- Drives a picking belt on a tomato robot; a finger also swings on it through 16°.
- Heights are from the top face of the upper bearing. Two 686 ball bearings (6 x 13 x 5 mm) sit at 0 to -5 and -116.5 to -121.5 mm.
- Above them is a plastic gear, 12 mm high, held by an M3 set screw at +9 mm.
- A belt roller, 95 mm long, lies between -15 and -110 mm. The shaft drives it by an M3 set screw at -62.5 mm, which bears on the round. The finger's two plastic arms bear just outside it.
- Rated torque 0.37 N m, at about 240 to 390 rpm. The belt pulls with up to 100 N, spread over the roller.
- Fruit juice and wash water reach it.
- 60 a year.
- The gear must come off over the shaft's end.

Everything on this shaft has to slide on from an end, so it is one plain diameter with no shoulders. The bearings set that at 6 mm. Stainless 303 resists the juice and machines easily. The bar is cut to 133 mm, faced and chamfered 0.4 mm, then ground so that the bearings push on size for size and the finger's arms have a smooth journal.

The length runs from the lower bearing's bottom face to 11.5 mm, half a millimetre inside the gear's hub.

A flat 0.5 mm deep covers the top 6 mm. The gear's set screw bears on it. That stops the gear slipping, and any burr stays below the full diameter, so the gear still comes off.

The belt's pull bends the shaft by 100 x (116.5 / 4 - 95 / 8) = 1.7 N m. On 21 mm³ that is about 81 MPa, ignoring help from the roller. Torque adds 9 MPa of shear. Both are well inside what 303 bears.

The model, in build123d:

```python
"""Belt shaft. Here z = 0 is its lower end, 121.5 below the top face of the upper bearing."""

from functools import cache
from build123d import *

GEAR_HUB = (18, 12)
PICK_SHAFT = 6
SHAFT_FLAT = (0.5, 6)
LOWER_BEARING_Z = -121.5
CUT = Mode.SUBTRACT
LOW = (Align.MIN,) * 3
BASE = (Align.CENTER, Align.CENTER, Align.MIN)


def span(size, middle=0):
    return middle - size / 2, middle + size / 2


def block(x, y, z, mode=Mode.ADD):
    with Locations((min(x), min(y), min(z))):
        Box(abs(x[1] - x[0]), abs(y[1] - y[0]), abs(z[1] - z[0]), align=LOW, mode=mode)


def disc(diameter, z0, z1, at=((0, 0),), mode=Mode.ADD):
    with Locations(*[(x, y, z0) for x, y in at]):
        Cylinder(diameter / 2, z1 - z0, align=BASE, mode=mode)


@cache
def make_dowel(d, length):
    with BuildPart() as part:
        disc(d, 0, length)
        chamfer(part.edges().filter_by(GeomType.CIRCLE), 0.4)
    return part.part


@cache
def make_flatted_shaft(length):
    """The gear's set screw bears on the flat at its upper end."""
    with BuildPart() as part:
        add(make_dowel(PICK_SHAFT, length))
        block(span(PICK_SHAFT), (-PICK_SHAFT, SHAFT_FLAT[0] - PICK_SHAFT / 2), (length - SHAFT_FLAT[1], length), CUT)
    return part.part


@cache
def make_belt_shaft():
    return make_flatted_shaft(GEAR_HUB[1] - 0.5 - LOWER_BEARING_Z)


result = make_belt_shaft()
```
